Keep hose water and road spray out of a robot's electronics hull, at the joint between its flat flange and the deck screwed onto it. Both are 420 × 710 mm with 12 mm corners, and the hull's walls stand 330 × 665 mm outside, 22 mm behind the flange's front edge. Eighteen M6 screws cross the joint; each passes a steel washer, 12 mm across and 1.6 mm thick, which sets the gap. With x from the centreline and y from the walls' front face, they stand at x ±186, y 15, 77, 165, 271, 370, 470 and 635, and at (±110, −13) and (±62, 678). The deck is opened for repairs. Yearly need: 200.

The washers fix the gap at 1.6 mm, so thickness sets the squeeze. Closed-cell EPDM sponge of 2.3 mm is pressed by 0.7 mm, or 30%, whatever torque the mechanic uses. Closed cells keep water from creeping through the sheet.

I cut it as one ring with a steel-rule die, which leaves no joint at the corners. The outside follows the flange, and the opening is 330 × 665 mm, the walls' outside line.

Each screw has a 12.5 mm hole, so the 12 mm washer drops in and clamps metal to metal. At the bow the land is only 22 mm wide. There the holes still leave 6.75 mm of unbroken sponge on the hull's side, and that strip does the sealing; outside them 2.75 mm remain.

The part in CadQuery (millimetres):

```python
"""Deck gasket. Here y = 0 lies 300 mm behind the front face of the hull's walls."""

from math import cos, radians, sin
import cadquery as cq

SIDES = (1, -1)  # left, right
SILL_Z = 198
AXLE_PITCH = 252
HULL_X = 165
PIVOT_Y, PIVOT_Z, BOGIE_SWING = -AXLE_PITCH / 2, 158, 25
POST_X = 186
BUFFER_H = 25
STOP_ALONG = 90
STOP = (10.5, 20, 40)
STOP_UP = (SILL_Z - BUFFER_H - STOP[1] / 2 - PIVOT_Z - STOP_ALONG * sin(radians(BOGIE_SWING))) / cos(radians(BOGIE_SWING))
BUFFER_Y = round(STOP_ALONG * cos(radians(BOGIE_SWING)) - STOP_UP * sin(radians(BOGIE_SWING)))
BOW_Y = -300
STERN_Y = 365
DECK_X = 210
GASKET = 2.3
SPACER_HOLE = 12.5
DECK_Y = (BOW_Y - 22, STERN_Y + 23)
POSTS_Y = (-285, PIVOT_Y - BUFFER_Y, PIVOT_Y + BUFFER_Y, 170, 335)
RIM_SCREWS = [(s * x, y) for x, y in ((110, BOW_Y - 13), (POST_X, -135), (POST_X, 70), (62, STERN_Y + 13)) for s in SIDES]

DECK_SCREWS = [(s * POST_X, y) for y in POSTS_Y for s in SIDES]

DECK, HULL_MOUTH = (DECK_X, *DECK_Y, 12), (HULL_X, BOW_Y, STERN_Y, 6)


def plate(half_width, front, rear, radius):
    return (
        cq.Workplane("XY", origin=(0, (front + rear) / 2, 0))
        .rect(2 * half_width, rear - front)
        .extrude(GASKET)
        .edges("|Z")
        .fillet(radius)
    )


screw_holes = (
    cq.Workplane("XY")
    .pushPoints(DECK_SCREWS + RIM_SCREWS)
    .circle(SPACER_HOLE / 2)
    .extrude(GASKET)
)

result = plate(*DECK).cut(plate(*HULL_MOUTH)).cut(screw_holes)
```
